A drive wheel of a heavy indoor vehicle needs a running surface that grips and spares the floor. Radii and z in mm, from the wheel's axis and the tyre's inner side.

- Rolling diameter 550.
- Iron core: rim of radius 251 from z 20 to 155, with bevels of 5 to side faces at z 15 and 160. The inner side face runs down to radius 181, the outer one to 235. Lips then lead out to z 3 and z 172.
- Load 138 kN, with the drive unit's own weight, rolling at 0.58 m/s; drive force up to 15.6 kN.
- The wheel also turns on the spot under load.
- A fixed housing stands at z -13.
- Wet, dusty floors.
- Quantity: 240 per year.

Rolling and scrubbing under 138 kN try to peel the layer off its core, so it is polyurethane rubber moulded directly round the rim and bonded there. A separate pressed-on band would have only its fit to hold it.

The diameter leaves 24 mm of rubber over the rim. The tread is 175 wide with shoulders of radius 18, so 139 runs flat on the floor: 138 kN / 139 = 990 N for each millimetre of width. Whether the compound bears this for long is to be tested.

The rubber also wraps both sides of the rim, 15 thick. The bond's edges therefore end at the core's lips, away from the running face; the outer one is about 41 above the floor. The inner side stays flat at z 0 and keeps 13 from the housing.

The part in build123d (millimetres):

```python
"""Tread."""

from build123d import *

def broken(outline):
    """An outline of (r, z) corners; a third number chamfers that corner by so much."""
    points = []
    for before, corner, after in zip([outline[-1], *outline], outline, [*outline[1:], outline[0]]):
        at = Vector(*corner[:2])
        ways = [(Vector(*other[:2]) - at).normalized() * corner[2] for other in (before, after)] if len(corner) > 2 else [Vector()]
        points += [((at + way).X, (at + way).Y) for way in ways]
    return points


def half_section(outline, rounds=()):
    """The sketch of a turned outline; rounds are (r, z, radius)."""
    with BuildSketch(Plane.XZ) as section:
        Polygon(*broken(outline), align=None)
        for r, z, radius in rounds:
            fillet(section.vertices().sort_by_distance((r, z))[0], radius)
    return section.sketch


WHEEL_D = 550
WHEEL_W = 175
SHOULDER_R, TREAD_INNER_R, CORE_FACE_Z = 18, 180, 3
TREAD_T = 24
FLANK_T = 15
TREAD_OUTER_R = 234
RIM_BEVEL = 5
RIM_R = WHEEL_D / 2 - TREAD_T
RIM = [(TREAD_INNER_R, CORE_FACE_Z), (TREAD_INNER_R + 1, FLANK_T), (RIM_R - RIM_BEVEL, FLANK_T), (RIM_R, FLANK_T + RIM_BEVEL),
       (RIM_R, WHEEL_W - FLANK_T - RIM_BEVEL), (RIM_R - RIM_BEVEL, WHEEL_W - FLANK_T), (TREAD_OUTER_R + 1, WHEEL_W - FLANK_T), (TREAD_OUTER_R, WHEEL_W - CORE_FACE_Z)]
RIM_ROUNDS = [(*RIM[1], 3), (*RIM[2], 6), (*RIM[5], 6), (*RIM[6], 3)]
TREAD = [(TREAD_INNER_R + 3, 0), (WHEEL_D / 2, 0), (WHEEL_D / 2, WHEEL_W), (TREAD_OUTER_R + 3, WHEEL_W), *RIM[::-1]]
TREAD_ROUNDS = [(*TREAD[1], SHOULDER_R), (*TREAD[2], SHOULDER_R)]
outline = TREAD
rounds = TREAD_ROUNDS + RIM_ROUNDS

with BuildPart() as piece:
    revolve(half_section(outline, rounds), Axis.Z)

result = piece.part
```
